Wash water leaves a sloping food conveyor through a plugged opening under its foot. Design the fitting between tube and plug.

- Tube: stainless, 114.3 mm outside, with a 35 mm hole in its underside centred 34 mm from the outer face of the foot flange. The flange is 6 mm thick.
- Plug: stainless, M36 x 1.5, 16 mm long under its collar, on a 2 mm ring of 42 mm outside diameter. Collar and hexagon stand 16 mm high.
- Inside the tube a screw of 100 mm diameter turns; the plug must stay clear of it.
- Two support plates stand 60 mm apart, one each side.
- Bolt ends and nuts stand between them; keep the plug's head within 105 mm of the tube's axis.
- Food contact, 70 °C water, frequent opening.
- 120 a year.

I turn this from 304 bar: 45 mm outside, bored 34.5 mm and threaded M36 x 1.5. That leaves 4.5 mm of wall outside the thread and a full seat for the 42 mm ring. It also leaves 7.5 mm to each support plate and 5.5 mm to the flange.

The outer end is 75 mm from the tube's axis. With its ring, the plug enters 14 mm and stops 61 mm from the axis, 11 mm outside the screw. Its head ends at 93 mm, inside the limit. The thread is 17 mm deep, so the plug seats on its ring and not on the thread's end.

The inner end is notched to a 114.4 mm saddle that sits on the tube for welding. I weld it on before the flange and the support plates, as no torch gets into a 5.5 mm gap; behind the socket, the flange is then welded to the tube from inside. An outside seam alone would leave a crevice about 5 mm wide open to the food, so I also weld round the hole from inside the tube and grind that seam flush. The thread begins less than 1 mm from the tube's crown, so I tap it after welding; heat would pull a finished thread out of round. Plug and socket are both stainless and would gall with frequent opening, so the thread gets food-grade anti-seize paste each time the plug goes back.

With the plug out, a finger can reach the turning screw, 25 mm behind the open end. The socket does not guard against this: disconnect the conveyor from the mains before loosening the plug, reconnect it only when the plug is back, and fix a sign that says so beside the socket.

The model, in CadQuery:

```python
"""Drain socket. The tube's axis is its x axis; z points out of the tube's underside, towards the plug."""

import cadquery as cq

TUBE_D = 114.3
SADDLE_D = TUBE_D + 0.1
DRAIN_H = 75
DRAIN_D = 45
DRAIN_BORE = 34.5
DRAIN_THREAD = 36
DRAIN_TAP_L = 17

saddle = cq.Workplane("YZ").circle(SADDLE_D / 2).extrude(TUBE_D / 2, both=True)

socket = (
    cq.Workplane("XY")
    .circle(DRAIN_D / 2)
    .extrude(DRAIN_H)
    .cut(saddle)
    .faces(">Z")
    .workplane(origin=(0, 0, DRAIN_H))
    .cboreHole(DRAIN_BORE, DRAIN_THREAD, DRAIN_TAP_L)
)

result = socket
```
